The coldest part of a cryopump closes the top of its helium cylinder and carries the pumping surfaces. Heights are from its top face.

- Cylinder: stainless tube, 22 mm outside and 20 mm bore, ending 18 mm below the top face. The joint must hold 40 bar of helium against high vacuum.
- Pumping array: a flat copper plate lies on the top face over 0.2 mm indium foil. Three vented M4 × 10 screws hold it, 10 mm from the axis at 90°, 180° and 270°; they reach 8.8 mm down.
- Temperature sensor: 8 mm across and 3 mm high, fixed by a vented M3 × 10 screw. With foil, washer and screw head it stands 6.7 mm high. It must fit under the array's plate.
- Room: the array's lower rings have 37 mm holes.
- Heat: about 1.5 W at 20 K or less, with hardly any temperature difference inside.
- No trapped gas path from helium to vacuum.
- 300 a year.

The station must spread cold and keep 40 bar of helium out of the vacuum. OFHC copper conducts well at 20 K and can be furnace brazed. Even at 400 W/m·K, 1.5 W through 18 mm of it makes only 1.5 × 0.018 / (400 × 522×10⁻⁶) = 0.13 K, taking its smallest section, through ledge and screw holes.

It is turned to 32 mm, which leaves 2.5 mm all round inside the array's rings. A 12 mm skirt surrounds the tube with 0.05 mm of play for the braze. Pressure pulls with 4 MPa × 314 mm² = 1.26 kN, or 1.7 MPa over the 760 mm² joint that the skirt's 1 mm chamfer leaves. The skirt also draws heat through the tube's wall.

The array needs the top face, so the sensor gets a milled ledge 7 mm lower, starting 5 mm from the axis. Its 6.7 mm stack then fits under the plate, and it reads the same block of copper.

All tapped holes are blind, and the vented screws let the air out of them. The M4 holes are 11 mm deep and the M3 hole 7.5 mm, which leaves at least 3.5 mm of copper above the helium.

The model, in build123d:

```python
"""Second station."""

from build123d import *

PLAY = 0.05  # on diameter, in sockets, registers and guides
CYLINDER2_D = 22
STATION2_D, STATION2_T, SKIRT2_L, LEDGE_X, LEDGE_DROP, DIODE_X = 32, 18, 12, 5, 7, 10.5
ARRAY_SCREWS = PolarLocations(10, 3, 90, 270).locations
ARRAY_TAP, DIODE_TAP = 11, 7.5


def boss(d, z0, z1, at=((0, 0),), plane=Plane.XY, mode=Mode.ADD):
    with BuildSketch(plane.offset(z0)) as sketch:
        with Locations(*at):
            Circle(d / 2)
    extrude(sketch.sketch, z1 - z0, mode=mode)


def hole(d, z0, z1, at=((0, 0),), plane=Plane.XY):
    boss(d, z0, z1, at, plane, Mode.SUBTRACT)


def rims(part, *circles):
    """The round edges with these diameters and heights."""
    return [e for e in part.edges().filter_by(GeomType.CIRCLE)
            if any(abs(2 * e.radius - d) + abs(e.arc_center.Z - z) < 0.001 for d, z in circles)]


with BuildPart() as part:
    boss(STATION2_D, -STATION2_T - SKIRT2_L, 0)
    hole(CYLINDER2_D + PLAY, -STATION2_T - SKIRT2_L, -STATION2_T)
    chamfer(rims(part, (CYLINDER2_D + PLAY, -STATION2_T - SKIRT2_L)), 1)
    with Locations((LEDGE_X, 0, 0)):  # the diode's ledge
        Box(STATION2_D, STATION2_D, LEDGE_DROP, align=(Align.MIN, Align.CENTER, Align.MAX), mode=Mode.SUBTRACT)
    hole(4, -ARRAY_TAP, 0, ARRAY_SCREWS)
    hole(3, -LEDGE_DROP - DIODE_TAP, 0, [(DIODE_X, 0)])

result = part.part
```
